By hand, this lever swings a three-way valve through 180° and points at the open port; it takes 17 N·m, with no more than 120 N at the grip, and must bear a 200 N shove against its stop. With heights from the port axis, it sits on a 21.8 mm stem with three flats 8 mm from its centre, up to 108 mm and tapped M6, above a 60 mm pad at 85 mm. The stop on that pad spans 90° between radii of 17 and 28.7 mm, is 10 mm high with 5 mm fillets at its foot, and is centred 90° clockwise of the first position; pipe clamps reach up to 70 mm and gloved fingers need 20 mm more, the sweep may be 230 mm and the top 140 mm, and a 38 mm cap with a 30 mm skirt and a 31.2 mm bead snaps in over the screw. It lives outdoors, and 6,000 a year are made.

Stiffness, toughness and the yearly number suit injection-moulded nylon 6 with 30% glass, in a UV-stabilised grade as it stands in the sun; the lever meets only splashes, so its water uptake does no harm. The arm reaches 206 mm. Gripped at 190 mm, 17 N·m takes 90 N. Its lower edge is at 95 mm, which leaves 25 mm over the clamps.

The arm is open below, with 3.2 mm walls and five 2 mm cross ribs, so it cools evenly and draws straight off its core. The 65 mm hub covers pad and stop. Inside it, two ribs have their outer faces 90° apart, which with the 90° stop gives 180° of travel. They start at 90 mm, just above the stop's fillets, and an arch between them stiffens both.

The socket has a wall of about 5 mm, and its third flat lets the lever go on one way only. Above it, a well takes the screw, and two catches, 8 mm wide, hold the cap's bead. A notch at the rim lets a blade prise the cap out.

CAD program (CadQuery, mm):

```python
"""Lever."""

from math import acos, asin, atan2, cos, hypot, pi, radians, sin, sqrt, tan
import cadquery as cq

DRAFT = 0.6
SLOPE = tan(radians(DRAFT))
PLAY = 0.2
PAD_TOP = 85
STOP_ANGLE = 90
STOP_FILLET = 5
TRAVEL = 180
STEM_R = 10.9
STEM_TOP = 108
STEM_FLATS = 16
SCREW_D = 6
HUB_R, HUB_BOTTOM, HUB_SHOULDER, HUB_TOP = 32.5, 86, 101.5, 109.5
ARM_BOTTOM, ARM_DRAFT, ARM_EDGE_R, ARM_CORNER_R = 95, 1.5, 4, 9
ARM_FOOT_R = 1.5
LEVER_PARTING = ARM_BOTTOM + ARM_FOOT_R
HEAD_R = 25.5
TAIL, TAIL_HALF = -46, 19
TIP, TIP_HALF = 206, 16.5
CROWN = [(TAIL - 1, 119.5), (30, 122), (TIP + 1, 110)]
LEVER_WALL, LEVER_RIB, LEVER_RIBS = 3.2, 2, (60, 88, 116, 144, 172)
STOP_RIB, ARCH_RADII, SOCKET_WALL, SOCKET_PLAY = 3, (23.2, 26.7), 5.3, 0.1
WELL_R, WELL_FLOOR = 16, STEM_TOP + 3.5
CATCH_WIDTH, CATCH_BOTTOM, NOTCH = 8, 116, (5, 7, 0.8)
CAP_R = 19
CAP_SEAT = 120.5
CAP_TOP = 124
SKIRT_R = 15


def turned(points, angle=360):
    """Revolves (radius, height) points about Z."""
    return cq.Workplane("XZ").polyline(points).close().revolve(angle, (0, 0, 0), (0, 1, 0))


def post(radius, bottom, length):
    """A drafted round post or core pin that widens upward."""
    top = bottom + length
    return turned([(0, bottom), (radius, bottom), (radius + SLOPE * length, top), (0, top)])


def rib(width, length, bottom, top):
    """A rib along +x that widens upward."""
    low = width / 2
    high = low + SLOPE * (top - bottom)
    return (
        cq.Workplane("YZ")
        .polyline([(-low, bottom), (low, bottom), (high, top), (-high, top)])
        .close()
        .extrude(length)
    )


def stem_outline():
    """Two flats and a third toward the open port, so that the lever fits one way."""
    flat = STEM_FLATS / 2
    end = sqrt(STEM_R**2 - flat**2)
    mid = STEM_R / sqrt(2)
    return (
        cq.Workplane("XY", origin=(0, 0, HUB_BOTTOM))
        .moveTo(-end, flat)
        .threePointArc((-STEM_R, 0), (-end, -flat))
        .lineTo(end, -flat)
        .threePointArc((mid, -mid), (flat, -end))
        .lineTo(flat, end)
        .threePointArc((mid, mid), (end, flat))
        .close()
        .val()
    )


def lever_arm(inset=0):
    """The arm as a solid; with an inset, the room inside it."""
    neck_angle = asin((TAIL_HALF + 2) / HEAD_R) - pi
    tangent_angle = atan2(-TIP_HALF, TIP) - acos(HEAD_R / hypot(TIP, TIP_HALF))
    neck, middle, tangent = [
        (HEAD_R * cos(a), HEAD_R * sin(a))
        for a in (neck_angle, (neck_angle + tangent_angle) / 2, tangent_angle)
    ]
    plan = (
        cq.Workplane("XY", origin=(0, 0, ARM_BOTTOM))
        .moveTo(TAIL, -TAIL_HALF)
        .lineTo(*neck)
        .threePointArc(middle, tangent)
        .lineTo(TIP, -TIP_HALF)
        .lineTo(TIP, TIP_HALF)
        .lineTo(tangent[0], -tangent[1])
        .threePointArc((middle[0], -middle[1]), (neck[0], -neck[1]))
        .lineTo(TAIL, TAIL_HALF)
        .close()
    )
    outline = plan.val().fillet2D(ARM_CORNER_R, plan.vertices("<X or >X").vals())
    outline = outline.fillet2D(2, [v for v in outline.Vertices() if abs(v.X - neck[0]) < 0.01])
    if inset:
        outline = outline.offset2D(-inset)[0]
    arm = (
        cq.Workplane("XY", origin=(0, 0, ARM_BOTTOM))
        .add(outline)
        .toPending()
        .extrude(CAP_TOP - ARM_BOTTOM, taper=ARM_DRAFT)
    )

    start, top, end = [(x, z - inset) for x, z in CROWN]
    crown = (
        cq.Workplane("XZ")
        .moveTo(*start)
        .threePointArc(top, end)
        .lineTo(TIP + 1, 0)
        .lineTo(TAIL - 1, 0)
        .close()
        .extrude(HUB_R, both=True)
    )
    arm = arm.intersect(crown)
    arm = arm.faces(">Z").edges().fillet(max(ARM_EDGE_R - inset, 1))
    if not inset:
        arm = arm.faces("<Z").edges().fillet(ARM_FOOT_R)
    return arm


def catch_windows():
    """The core reaches the underside of the cap's two catches through these."""
    return (
        cq.Workplane("XY", origin=(0, 0, STEM_TOP))
        .pushPoints([(0, -SKIRT_R), (0, SKIRT_R)])
        .rect(CATCH_WIDTH + 1, 2.6)
        .extrude(CATCH_BOTTOM - STEM_TOP, taper=DRAFT)
    )


def prising_notch():
    """Lets a blade in under the rim of the cap."""
    width, length, depth = NOTCH
    return (
        cq.Workplane("XY", origin=(0, CAP_R + 2, CAP_SEAT - depth))
        .rect(width, length)
        .extrude(CAP_TOP - CAP_SEAT)
    )


hub_in = HUB_R - LEVER_WALL
roof, rib_bottom = CAP_SEAT - 1, PAD_TOP + STOP_FILLET

hub = turned([(0, HUB_BOTTOM), (HUB_R - PLAY, HUB_BOTTOM), (HUB_R, LEVER_PARTING),
              (HUB_R - 0.2, HUB_SHOULDER), (WELL_R, HUB_TOP), (0, HUB_TOP)])
hub = hub.edges("%CIRCLE").edges(">>Z[-2]").fillet(4)
lever = lever_arm().union(hub)

# hollow below, between cross ribs; the hub's wall runs up to the roof
hollow = lever_arm(LEVER_WALL).cut(
    turned([(hub_in - 0.6, HUB_BOTTOM), (HUB_R + 0.2, HUB_BOTTOM), (HUB_R + 0.6, CAP_TOP),
            (hub_in - 1, CAP_TOP)])
)
cross_rib = rib(LEVER_RIB, 2 * HUB_R, ARM_BOTTOM, CAP_TOP).rotate((0, 0, 0), (0, 0, 1), 90)
for x in LEVER_RIBS:
    hollow = hollow.cut(cross_rib.translate((x, -HUB_R, 0)))
lever = lever.cut(hollow)
lever = lever.cut(
    turned([(0, HUB_BOTTOM), (hub_in, HUB_BOTTOM), (hub_in - 0.2, HUB_SHOULDER - 2),
            (WELL_R, HUB_TOP - LEVER_WALL), (0, HUB_TOP - LEVER_WALL)])
)

# boss round the stem, and two ribs that meet the pad's stop above its fillets, with an arch between them
stop_rib = (
    rib(STOP_RIB, hub_in + 1, rib_bottom, roof)
    .translate((0, -STOP_RIB / 2, 0))
    .rotate((0, 0, 0), (0, 0, 1), (TRAVEL - STOP_ANGLE) / 2)
)
lever = lever.union(stop_rib).union(stop_rib.mirror("XZ"))

arch_in, arch_out = ARCH_RADII
arch_angle = TRAVEL - STOP_ANGLE - STOP_RIB
arch_draft = SLOPE * (roof - rib_bottom)
arch = turned([(arch_in + arch_draft, rib_bottom), (arch_out - arch_draft, rib_bottom),
               (arch_out, roof), (arch_in, roof)], arch_angle)
lever = lever.union(arch.rotate((0, 0, 0), (0, 0, 1), -arch_angle / 2))

boss_height = WELL_FLOOR - HUB_BOTTOM
stem = stem_outline()
boss_foot = stem.offset2D(SOCKET_WALL)[0]
boss_head = stem.offset2D(SOCKET_WALL + SLOPE * boss_height)[0].translate(cq.Vector(0, 0, boss_height))
lever = lever.union(cq.Workplane(obj=cq.Solid.makeLoft([boss_foot, boss_head], True)))

socket_height = STEM_TOP - HUB_BOTTOM
socket_play = SOCKET_PLAY + SLOPE * socket_height
socket_flats = (
    cq.Workplane("XY", origin=(-STEM_R, 0, HUB_BOTTOM))
    .rect(2 * (STEM_R + socket_play) + STEM_FLATS, STEM_FLATS + 2 * socket_play)
    .extrude(socket_height, taper=DRAFT)
)
socket = turned([(0, HUB_BOTTOM), (STEM_R + socket_play, HUB_BOTTOM),
                 (STEM_R + SOCKET_PLAY, STEM_TOP), (0, STEM_TOP)]).intersect(socket_flats)
lever = lever.cut(socket)

# well for the screw, seat for the cap and two catches for its bead
lever = lever.union(post(WELL_R + 2.5, STEM_TOP, roof - STEM_TOP))
lever = lever.cut(
    turned([(0, CAP_TOP), (CAP_R + PLAY, CAP_TOP), (CAP_R + PLAY / 2, CAP_SEAT), (WELL_R, CAP_SEAT),
            (WELL_R - 0.1, WELL_FLOOR), (SCREW_D / 2 + 0.3, WELL_FLOOR),
            (SCREW_D / 2 + 0.25, STEM_TOP), (0, STEM_TOP)])
)
catches = (
    cq.Workplane("XY", origin=(0, 0, CATCH_BOTTOM))
    .rect(CATCH_WIDTH, 2 * WELL_R + 2)
    .extrude(CAP_SEAT - CATCH_BOTTOM, taper=DRAFT)
    .cut(post(SKIRT_R + PLAY / 2, CATCH_BOTTOM, CAP_SEAT - CATCH_BOTTOM))
)
lever = lever.union(catches).cut(catch_windows()).cut(prising_notch())

result = lever
```
